Two arms carry the side shelf of a grill cart; 60,000 a year, both to the same drawing. The shelf must lock when raised, come free without tools and hang down beside the legs.

Measure outward from the grill's end face and down from its rim.

- Each arm works in a bracket with cheeks 26 apart inside and a back 2 thick.
- Two fixed pins, 6 in diameter, cross the bracket 21.5 out, at 41 and 79 down.
- Four slats, 53 wide at a pitch of 80, are welded across the arms' tops, 21 down. The outermost edge is 351 out.

Someone may put 100 N on the outer edge, right over one arm. The shelf should lock by itself when swung up, and a knock from below at its outer edge should not release it. Expect rain and a warm end face.

Both pins are fixed, so the arm has to lock on them by its shape. Its heel has an upright slot on the lower pin, with 13 of travel. At the root a hook drops behind the upper pin and reaches 9.5 past its centre. A load on the shelf pulls the hook against its pin; lifting by 13 clears it by 0.5. The hook's underside slopes at 35°, so a rising shelf rides over the pin and drops in.

With 100 N at the edge the hook carries 100 × 329.5 / 38 = 870 N. The weakest section, where the heel joins the arm, sees about 170 MPa. DC01 may yield from 140 MPa, so an arm of it would be some 20% overloaded there and could stay bent. The sheet is therefore HC260LA, which yields from 260 MPa, 260 / 170 = 1.5 times the stress.

The arm is a channel of 1.2 mm HC260LA sheet, 24 wide and 42 deep, with its back up for the slats. The heel ends 19 below the lower pin and so swings past the bracket's back, 19.5 away. A round nick of 5 radius in the lower edge, beside the heel, avoids a sharp inner corner.

A progressive die makes it, its bends set for HC260LA, which springs back more than DC01; powder coat follows welding.

CAD program (OpenSCAD, mm):

```openscad
// Shelf arm.

$fn = 96;

STOUT = 1.2;  // HC260LA; DC01 could stay bent at the heel
BEND_R = 1;
PIN_D = 6;
PIN_HOLE = 6.4;
TONGUE_W = 24;
SIDE_REACH = 351;
ARM_DROP = 21;
ARM_H = 42;
ROOT_W = 36;
NICK_R = 5;
PIN_OUT = 21.5;
LOCK_DROP = 41;
PIVOT_DROP = 79;
SHELF_LIFT = 13;
HOOK_L = 9.5;
HOOK_RAMP = 35;
HEEL_R = 8;
HEEL_L = 19;
CORNER_R = 0.8;
eps = 0.01;

// A rectangle that stands on the x axis, its two lower corners rounded.
module trough(width, height, radius) {
    hull() {
        for (s = [-1, 1])
            translate([s * (width / 2 - radius), radius])
                circle(radius);
        translate([-width / 2, radius])
            square([width, height - radius]);
    }
}

// A U that stands on its back, run along x from the origin.
module channel(t, width, height, length) {
    rotate([90, 0, 90])
        linear_extrude(length)
            difference() {
                trough(width, height, BEND_R + t);
                translate([0, t])
                    trough(width - 2 * t, height, BEND_R);
            }
}

// The arc that rounds corner p, on the way from a to b.
function corner_arc(a, p, b, radius) =
    let (
        u = (a - p) / norm(a - p),
        v = (b - p) / norm(b - p),
        half = acos(u * v) / 2,
        centre = p + (u + v) / norm(u + v) * radius / sin(half),
        from = p + u * radius / tan(half) - centre,
        start = atan2(from[1], from[0]),
        sweep = sign(cross(-u, v)) * (180 - 2 * half),
        steps = ceil($fn / 4)
    )
    [for (i = [0 : steps])
        let (angle = start + sweep * i / steps)
        centre + radius * [cos(angle), sin(angle)]];

// A polygon whose points are [x, y, corner radius].
module rounded_polygon(points) {
    n = len(points);
    xy = [for (p = points) [p[0], p[1]]];
    polygon([
        for (i = [0 : n - 1])
            each points[i][2] > 0
                ? corner_arc(xy[(i + n - 1) % n], xy[i], xy[(i + 1) % n], points[i][2])
                : [xy[i]]
    ]);
}

// x is the way out from the grill's end face, z the depth below the arm's back. Its heel is slotted on the lower pin and swings
// clear of the bracket's back; a hook at its root rides up a ramp over the upper pin and drops behind it
root = PIN_OUT - ROOT_W / 2;
neck = PIN_OUT + ROOT_W / 2;
r = PIN_HOLE / 2;
lock = LOCK_DROP - ARM_DROP;
pivot = PIVOT_DROP - ARM_DROP;
tip_x = PIN_OUT - r;
tip_z = lock + HOOK_L;
mouth = lock + SHELF_LIFT + PIN_HOLE;
heel = pivot + HEEL_L - HEEL_R;

module side() {
    difference() {
        union() {
            rounded_polygon([
                [root, 0, 0],
                [SIDE_REACH, 0, 0],
                [SIDE_REACH, ARM_H, CORNER_R],
                [neck, ARM_H, 0],
                [neck, ARM_H + NICK_R, 0],
                [PIN_OUT + HEEL_R, heel, 0],
                [PIN_OUT - HEEL_R, heel, 0],
                [PIN_OUT - HEEL_R, mouth, CORNER_R],
                [PIN_OUT + r, mouth, CORNER_R],
                [PIN_OUT + r, lock, 0],
                [tip_x, lock, 0],
                [tip_x, tip_z, CORNER_R],
                [root, tip_z - (tip_x - root) * tan(HOOK_RAMP), 0],
            ]);
            translate([PIN_OUT, heel])
                circle(HEEL_R);
        }
        translate([neck + NICK_R, ARM_H])
            circle(NICK_R);
        translate([PIN_OUT, lock])
            circle(r);
        translate([PIN_OUT, pivot + SHELF_LIFT / 2])
            hull()
                for (s = [-1, 1])
                    translate([0, s * (SHELF_LIFT + PIN_D - PIN_HOLE) / 2])
                        circle(r);
    }
}

intersection() {
    channel(STOUT, TONGUE_W, heel + HEEL_R + eps, SIDE_REACH + eps);
    rotate([90, 0, 0])
        linear_extrude(2 * TONGUE_W, center = true)
            side();
}
```
